Driving a rubber track 100 mm wide with 940 N m, in wet grit, this sprocket engages a row of windows 12 mm wide at a pitch of 40 mm, which taper in length from 27.6 mm at the inner face to 14.5 at the outer, in a belt 9 mm thick whose steel cords lie 4.3 mm above its inner face; it should travel 360 mm a turn. All places are from the track's middle plane: paired guide lugs, 11 mm high, run at 7 to 14 mm on both sides; the shaft comes from inboard, with a shoulder at 21 mm and an external spline of 38 teeth, module 1, 25 degrees; and a fixed bearing housing, 76 mm across, ends 23 mm inboard, with a 120 mm flange at 53. A year's build takes 240, and the shaft's central M12 bolt, on a washer 58 mm across and 6 thick, must hold each one from outboard.

A turn of 360 mm is nine pitches, so there are nine teeth and the cords run at a radius of 57.3 mm. The belt's inner face then lies at 53 mm.

A drum 24 mm wide on each side of the teeth carries the belt there, so the teeth only push. The lugs run in the gaps between, over a hub 80 mm across, which they clear by 2 mm.

The pull is 940/0.0573 = 16.4 kN. If one tooth took it all at cord height, its root, 24 by 10 mm, would see about 73 MPa. The teeth are 10 mm wide for the 12 mm windows.

The inboard drum is hollow, 80 mm across and 18 deep, and reaches over the bearing housing. That brings the hub close to the bearing. The outboard side is dished, so the bolt's head sits inside the drum.

It is turned from C45, the teeth are milled and induction-hardened against grit, and the spline is broached.

CAD program (FreeCAD, mm):

```python
"""Sprocket. The inboard drum reaches over the bearing housing's nose; the track's lugs run between drums and teeth.

z points outboard from the inboard drum's face; the track's middle plane is at z = 39. TRACK_Y, SPROCKET_Y and HUB_Y count from the cart's centre plane.
"""

import math
import FreeCAD as App
import Part
from FreeCAD import Vector

SIDES = (-1, 1)  # right, left
TRACK_Y = 350
LUG_W = 7
SLOT_W = 14
GROOVE_W = SLOT_W + 2 * LUG_W + 2  # the teeth and the lugs' gaps beside them; the drums take the rest of the width
SPROCKET_TEETH = 9
ROOT_R, TIP_R, TOOTH_ROOT, TOOTH_TIP, TOOTH_W, TOOTH_FILLET = 53, 62.5, 24, 13, 10, 8.5
TIP_FILLET = 2
SPROCKET_W, HUB_D, SPROCKET_DISH = 78, 80, (64, 84)  # a drum on each side of the teeth carries the track
SPROCKET_Y, HUB_Y = TRACK_Y - SPROCKET_W / 2, (329, 368)
SPLINE_PLAY = 0.08
SHAFT_SPLINE = (38, 1, 25, 0, 1, 0.25)
ORIGIN, Z_AXIS = Vector(0, 0, 0), Vector(0, 0, 1)


def polar(r, angle):
    return Vector(r * math.cos(math.radians(angle)), r * math.sin(math.radians(angle)), 0)


def half_section(*points):
    """The section of a turned piece through (diameter, z) or (diameter, z, chamfer), to be revolved about z."""
    spots, path = [Vector(p[0] / 2, 0, p[1]) for p in points], []
    for k, (spot, p) in enumerate(zip(spots, points)):
        neighbours = (spots[k - 1], spots[(k + 1) % len(spots)])
        path += [spot + (n - spot).normalize() * p[2] for n in neighbours] if len(p) == 3 else [spot]
    return Part.Face(Part.makePolygon(path + path[:1]))


def bore_room(d, height, lead=0.5):
    """The room of a through bore with a lead-in at each end."""
    section = half_section((0, 0), (d + 2 * lead, 0), (d, lead), (d, height - lead), (d + 2 * lead, height), (0, height))
    return section.revolve(ORIGIN, Z_AXIS, 360)


def involute_outline(teeth, pitch_r, pressure, thickness, root_r, tip_r):
    """Teeth of that thickness on the pitch circle, with one on +x."""
    base_r = pitch_r * math.cos(math.radians(pressure))
    involute = lambda r: math.tan(math.acos(base_r / r)) - math.acos(base_r / r)
    half = lambda r: math.degrees(thickness / (2 * pitch_r) + involute(pitch_r) - involute(max(r, base_r)))
    start = max(base_r, root_r)
    radii = [start + (tip_r - start) * (k / 5) ** 1.5 for k in range(6)]
    edges, step = [], 360 / teeth
    for mid in (k * step for k in range(teeth)):
        flanks = []
        for side in SIDES:
            flank = []
            if start > root_r:
                flank.append(Part.LineSegment(polar(root_r, mid + side * half(start)), polar(start, mid + side * half(start))).toShape())
            curve = Part.BSplineCurve()
            curve.interpolate([polar(r, mid + side * half(r)) for r in radii])
            flank.append(curve.toShape())
            flanks.append(flank)
        edges += flanks[0]
        edges.append(Part.Arc(*[polar(tip_r, mid + k * half(tip_r)) for k in (-1, 0, 1)]).toShape())
        edges += flanks[1][::-1]
        edges.append(Part.Arc(*[polar(root_r, mid + a) for a in (half(start), step / 2, step - half(start))]).toShape())
    return Part.Face(Part.Wire(edges))


def spline_sizes(size):
    """The diameters of a spline: the shaft's root, the hub's bore, the shaft's tip and the hub's root."""
    teeth, module, _, shift, addendum, clearance = size
    return [module * (teeth + 2 * (shift + height)) for height in (-addendum - clearance, -addendum, addendum, addendum + clearance)]


def spline_outline(size):
    (teeth, module, pressure, shift, *_), (root, _, _, hub_root) = size, spline_sizes(size)
    thickness = module * (math.pi / 2 + 2 * shift * math.tan(math.radians(pressure))) + SPLINE_PLAY
    return involute_outline(teeth, module * teeth / 2, pressure, thickness, root / 2, hub_root / 2)


def spline_bore(size, low, high):
    """The room of a broached spline, with a lead-in at each end."""
    room = spline_outline(size).extrude(Vector(0, 0, high - low))
    room = room.fuse(bore_room(spline_sizes(size)[1], high - low, 1))
    return room.translated(Vector(0, 0, low))


TOOTH_Z, DRUM_W, HUB_Z = (SPROCKET_W - TOOTH_W) / 2, (SPROCKET_W - GROOVE_W) / 2, [y - SPROCKET_Y for y in HUB_Y]


def sprocket_outline():
    foot = math.sqrt(ROOT_R ** 2 - (TOOTH_ROOT / 2) ** 2)
    base, tip = Vector(foot - 1, TOOTH_ROOT / 2 + 0.5, 0), Vector(TIP_R, TOOTH_TIP / 2, 0)
    along = (tip - base).normalize()
    out = Vector(-along.y, along.x, 0)

    # the fillet between the flank and the root circle
    p = base + out * TOOTH_FILLET
    run = p.dot(along)
    centre = p + along * (math.sqrt(run ** 2 - p.dot(p) + (ROOT_R + TOOTH_FILLET) ** 2) - run)
    radial = centre * (1 / centre.Length)
    flank = [radial * ROOT_R, centre - (out + radial).normalize() * TOOTH_FILLET, centre - out * TOOTH_FILLET]

    # the rounded corner at the tip
    setback = TIP_FILLET * math.tan(along.getAngle(Vector(0, -1, 0)) / 2)
    corner = tip - along * setback
    centre = corner - out * TIP_FILLET
    flank += [corner, centre + (out + Vector(1, 0, 0)).normalize() * TIP_FILLET, tip - Vector(0, setback, 0)]

    tooth = [Vector(v.x, -v.y, 0) for v in flank] + flank[::-1]
    edges, step = [], 360 / SPROCKET_TEETH
    for k in range(SPROCKET_TEETH):
        t = [App.Rotation(Z_AXIS, k * step).multVec(v) for v in tooth]
        following = App.Rotation(Z_AXIS, (k + 1) * step).multVec(tooth[0])
        edges += [
            Part.Arc(t[0], t[1], t[2]).toShape(),
            Part.LineSegment(t[2], t[3]).toShape(),
            Part.Arc(t[3], t[4], t[5]).toShape(),
            Part.LineSegment(t[5], t[6]).toShape(),
            Part.Arc(t[6], t[7], t[8]).toShape(),
            Part.LineSegment(t[8], t[9]).toShape(),
            Part.Arc(t[9], t[10], t[11]).toShape(),
            Part.Arc(t[11], polar(ROOT_R, (k + 0.5) * step), following).toShape(),
        ]
    return Part.Face(Part.Wire(edges))


drum, (low, high) = 2 * ROOT_R, HUB_Z
section = half_section((0, low), (HUB_D, low), (HUB_D, 0, 1), (drum, 0, 1), (drum, DRUM_W), (HUB_D, DRUM_W), (HUB_D, SPROCKET_W - DRUM_W), (drum, SPROCKET_W - DRUM_W),
                       (drum, SPROCKET_W, 2), (SPROCKET_DISH[1], SPROCKET_W), (SPROCKET_DISH[0], high), (0, high))
teeth = sprocket_outline().extrude(Vector(0, 0, TOOTH_W)).translated(Vector(0, 0, TOOTH_Z))
sprocket = section.revolve(ORIGIN, Z_AXIS, 360).fuse(teeth).removeSplitter()
sprocket = sprocket.cut(spline_bore(SHAFT_SPLINE, low, high))

result = sprocket
Part.show(result)
```
